One liquid line must split evenly into eight tubes, 1.59 mm across, that lead down to a row of dispense valves 9 mm apart, with inlets 72 mm below the top face of the 8 mm bridge that carries the piece. The bridge, its top face being zero, has a slot 14.1 mm wide, open to the front, with an M3 set screw from the side at half its thickness; a frame plate's edge stands 21 mm from the piece's axis, the supply comes from above by a 1/4-28 fitting that is 11 mm across, seals on its face and has 8 mm of thread, each tube has an M3 coned fitting that needs 7 mm of thread and a seat 8 mm deep, and an M3 post below ties the tubes together. The liquid is saline with detergent at 0.35 bar, 0.13 ml/s in each branch, and 40 pieces are made a year.

An even split wants eight equal paths, so the piece is a body of revolution with the supply on its axis. I turn it from PPSU, which saline doesn't corrode and which holds small threads, and then drill it.

A 14 mm neck slides into the slot and a 19 mm flange, 4 mm thick, rests on the bridge and gives the supply fitting its sealing face. Below, the body widens to 36 mm, 3 mm clear of the frame plate, and ends in a 45 degree cone. The eight ports stand square on that cone, 45 degrees apart, so each drill starts on a face square to it and each tube leaves downward. At the mouths they are 10.9 mm apart, room enough for the M3 fittings.

Each port narrows to 1.2 mm behind its seat and meets the 5.5 mm supply bore at one height. There 0.9 mm of wall is left between neighbours. At 0.13 ml/s the liquid moves at only 0.115 m/s, so the passages cost hardly any pressure. The post screws into the underside.

The model, in CadQuery:

```python
"""Distributor."""

import math
import cadquery as cq

UNF = 6.35
THREAD = {3: (0.5, 2.5), UNF: (0.907, 5.5)}
VALVES = 8
DISTRIBUTOR_NECK = 14
DISTRIBUTOR_FLANGE = (19, 4)
DISTRIBUTOR_D = 36
DISTRIBUTOR_Z = (-10, -17, -18.5, -25.5)
BRANCH_MEET, BRANCH_MOUTH, BRANCH_ANGLES = -8, 14.25, [22.5 + 45 * k for k in range(VALVES)]
BRANCH_THREAD, BRANCH_SEAT = 7, 8  # each ferrule seals in the cone of its port


def turned(points):
    """A body of revolution about z from its (radius, z) outline."""
    return cq.Workplane("XZ").polyline(points).close().revolve(360, (0, 0, 0), (0, 1, 0))


def drill(d, depth, point=True):
    """A hole down from the origin; a blind one ends in the drill's point."""
    return turned([(0, 0), (d / 2, 0), (d / 2, -depth), (0, -depth - 0.3 * d * point)])


def tap(d, depth, through=False):
    """A tapped hole; a blind one is drilled two pitches deeper than its thread."""
    pitch, core = THREAD[d]
    hole = drill(d, depth, point=False)
    if not through:
        hole = hole.union(drill(core, depth + math.ceil(4 * pitch) / 2))
    return hole


neck, (flange, thick), rim = DISTRIBUTOR_NECK / 2, DISTRIBUTOR_FLANGE, DISTRIBUTOR_D / 2
a, b, c, d = DISTRIBUTOR_Z

port = tap(UNF, 9.5, True).union(drill(THREAD[UNF][1], 17))  # 1/4-28 UNF port
branch = (
    tap(3, BRANCH_THREAD, True)
    .union(drill(THREAD[3][1], BRANCH_SEAT))
    .union(drill(1.2, 18))
    .rotate((0, 0, 0), (0, 1, 0), 135)
    .translate((BRANCH_MOUTH, 0, BRANCH_MEET - BRANCH_MOUTH))
)

body = turned([(0, thick), (flange / 2, thick), (flange / 2, 0), (neck, 0), (neck, a),
               (rim, b), (rim, c), (rim + d - c, d), (0, d)])
body = body.cut(port.translate((0, 0, thick)))
for angle in BRANCH_ANGLES:
    body = body.cut(branch.rotate((0, 0, 0), (0, 0, 1), angle))
body = body.cut(tap(3, 7).rotate((0, 0, 0), (1, 0, 0), 180).translate((0, 0, d)))

result = body
```
